A suitcase latch needs a base that carries its lever, spring and lock catch; 100,000 a year. It lies in a channel 22 mm wide and may be 13 mm high. The datum is the lever's 3 mm cross pin, 6 mm above the floor; x runs along the channel. The lever covers x = -66 to 4 and swings up 90 degrees. Two notches in the end of its heel, 4 mm wide and centred 5.9 mm either side of the middle, leave room for ribs up to 5.5 mm high when it stands upright. Its side walls stand 17 mm apart inside, and its 4.6 mm bolt sweeps through the floor from x = -18 to 6. An 8.3 mm plunger pushes on its heel at x = 4.3, 6.9 mm up, with 111 N that never lets up; plunger and spring take 37 mm behind that. The lid pulls 125 N along the pin. When locked, a 1.5 mm tab, its top 4.4 mm up, swings in at x = -40, 6 mm off centre, and pulls up with 68 N. The floor has 3.1 mm holes at x = -27 and 52.

Lugs, spring bore and hook in one piece call for die-cast zinc, painted. A plate 1.7 mm thick ties them together, with a slot for the bolt and two rivet holes.

The spring's push is the hard case, because it is permanent and zinc creeps. It tries to part the lugs from the housing. Beside the bolt slot only 15.4 mm of plate is left, which alone would bear about 95 MPa. Two ribs, 3 mm wide and reaching 5.5 mm up, join lugs and housing and bring that below 25 MPa. They pass through the notches in the lever's heel, and the upright lever stands on them.

The lugs are 4 mm thick and fit between the lever's walls. If one takes the lid's whole 125 N, it bends at about 28 MPa.

The housing is 12.3 mm high with an 8.5 mm bore, cast with a slide and then drilled to size. Pockets from below keep its walls even.

The hook reaches over the tab with 0.5 mm to spare. A window through the plate lets the die form its underside, which saves a second slide.

The part in FreeCAD (millimetres):

```python
"""Latch body. The origin lies on the channel's floor, 6 mm below the axis of the cross pin; z points up."""

import math

import FreeCAD as App
import Part
from FreeCAD import Vector

RIVET_HOLE = 3.1
SHEET = 1.5
DRAFT = 1.5
ROOT = 0.5
PIN = 3
LATCH_W = 20.6
LATCH_H = 12.3
LATCH_WALL = 1.8
PLATE_T, PLATE_X, LATCH_RIVETS, HOUSING_X = 1.7, (-44, 58), (-27, 52), (7.2, 46)
PIVOT_H = 6
RIB_H = 5.5
TIE_Y = (4.4, 7.4)
SLOT_X = -6
SLOT_L = 24
SLOT_W = 5.2
BORE = 8.5
BORE_Z = 6.9
PLUNGER_L = 10
SPRING_L = 27
LOCK_X = -46
TAB_Z = 2.9
HOOK_X = (5.6, 10.4, 15)
HOOK_Y = (-8.4, -4.6)
HOOK_H = 8.5
RIB = 2
HEEL = PIVOT_H - PLATE_T
TAB_TOP = TAB_Z + SHEET
SPRING_X = HEEL + PLUNGER_L
PARTING_Z = LATCH_H - LATCH_WALL


def pair(pitch):
    return -pitch / 2, pitch / 2


def block(x, y, z, draft=DRAFT):
    """A drafted block on the rectangle x, y (each from, to), which narrows from z[0] to z[1]."""
    a, b = abs(x[1] - x[0]) / 2, abs(y[1] - y[0]) / 2
    h = z[1] - z[0]
    inset = h * math.tan(math.radians(draft))
    # a wedge narrows along its y axis, so it is stood upright
    wedge = Part.makeWedge(-a, 0, -b, -b + inset, -a + inset, a, h, b, b - inset, a - inset)
    return wedge.rotated(Vector(0, 0, 0), Vector(1, 0, 0), 90).translated(
        Vector(sum(x) / 2, sum(y) / 2, z[0])
    )


def hook_window():
    """Through the plate, so that the die can form the underside of the hook."""
    return block((LOCK_X + HOOK_X[0] - 1, LOCK_X + HOOK_X[1]), (HOOK_Y[0] - 0.3, HOOK_Y[1] + 0.3), (0, TAB_TOP + 0.5))


def latch_plate():
    """The drafted plate with its four corners rounded."""
    side = LATCH_W / 2
    radius = 1
    top_radius = radius - PLATE_T * math.tan(math.radians(DRAFT))
    up = Vector(0, 0, 1)
    plate = block(PLATE_X, pair(LATCH_W), (0, PLATE_T))
    for x, y, angle in (
        (PLATE_X[1] - radius, side - radius, 0),
        (PLATE_X[0] + radius, side - radius, 90),
        (PLATE_X[0] + radius, -side + radius, 180),
        (PLATE_X[1] - radius, -side + radius, 270),
    ):
        centre = Vector(x, y, 0)
        corner = Part.makeBox(2 * radius, 2 * radius, PLATE_T, centre)
        quarter = Part.makeCone(radius, top_radius, PLATE_T, centre, up, 90)
        plate = plate.cut(corner.rotated(centre, up, angle)).fuse(quarter.rotated(centre, up, angle))
    return plate


def latch_casting():
    """Plate, two ribbed lugs, the spring's housing and the lock's hook. The ties between lugs and housing carry the spring's push."""
    side = LATCH_W / 2
    lug_top = PIVOT_H + 3.2
    lug = block((-3.6, 3.6), (TIE_Y[0], -HOOK_Y[0]), (PLATE_T, lug_top))
    lug = lug.makeFillet(3.2, [
        e for e in lug.Edges
        if e.BoundBox.ZMin > lug_top - 0.1 and e.BoundBox.XLength < 0.1
    ])
    lug = lug.multiFuse([
        block((LOCK_X + HOOK_X[1] + RIB, 0), (-HOOK_Y[0] - RIB, -HOOK_Y[0]), (PLATE_T, RIB_H)),
        block((0, HOUSING_X[0] + 1), TIE_Y, (PLATE_T, RIB_H)),
    ])
    other_lug = lug.mirror(Vector(0, 0, 0), Vector(0, 1, 0))

    housing = block(HOUSING_X, pair(LATCH_W), (0, LATCH_H))
    housing = housing.makeFillet(1.5, [
        e for e in housing.Edges
        if e.BoundBox.ZMin > LATCH_H - 0.1 and e.BoundBox.XMax > HOUSING_X[0] + 1
    ])

    body = housing.multiFuse([latch_plate(), lug, other_lug]).removeSplitter()
    for k in (-1, 1):
        pocket = block((HOUSING_X[0] + 2, HOUSING_X[1] - 2), (k * 5.8, k * (side - LATCH_WALL)), (0, PARTING_Z))
        body = body.cut(pocket.makeFillet(ROOT, [e for e in pocket.Edges if e.BoundBox.ZMax > 0.1]))

    slot = Part.makeBox(SLOT_L, SLOT_W, PLATE_T, Vector(SLOT_X - SLOT_L / 2, -SLOT_W / 2, 0))
    rivets = [Part.makeCylinder(RIVET_HOLE / 2, PLATE_T, Vector(x, 0, 0)) for x in LATCH_RIVETS]
    body = body.fuse(block((LOCK_X + HOOK_X[0], LOCK_X + HOOK_X[2]), HOOK_Y, (PLATE_T, HOOK_H)))
    for tool in [hook_window(), slot] + rivets:
        body = body.cut(tool)
    return body


pivot = Part.makeCylinder(PIN / 2, LATCH_W, Vector(0, -LATCH_W / 2, PIVOT_H), Vector(0, 1, 0))
bore = Part.makeCylinder(BORE / 2, SPRING_X + SPRING_L, Vector(0, 0, BORE_Z), Vector(1, 0, 0)).fuse(
    Part.makeCone(BORE / 2, 0, 0.3 * BORE, Vector(SPRING_X + SPRING_L, 0, BORE_Z), Vector(1, 0, 0))
)

result = latch_casting().cut(pivot).cut(bore).removeSplitter()
Part.show(result)
```
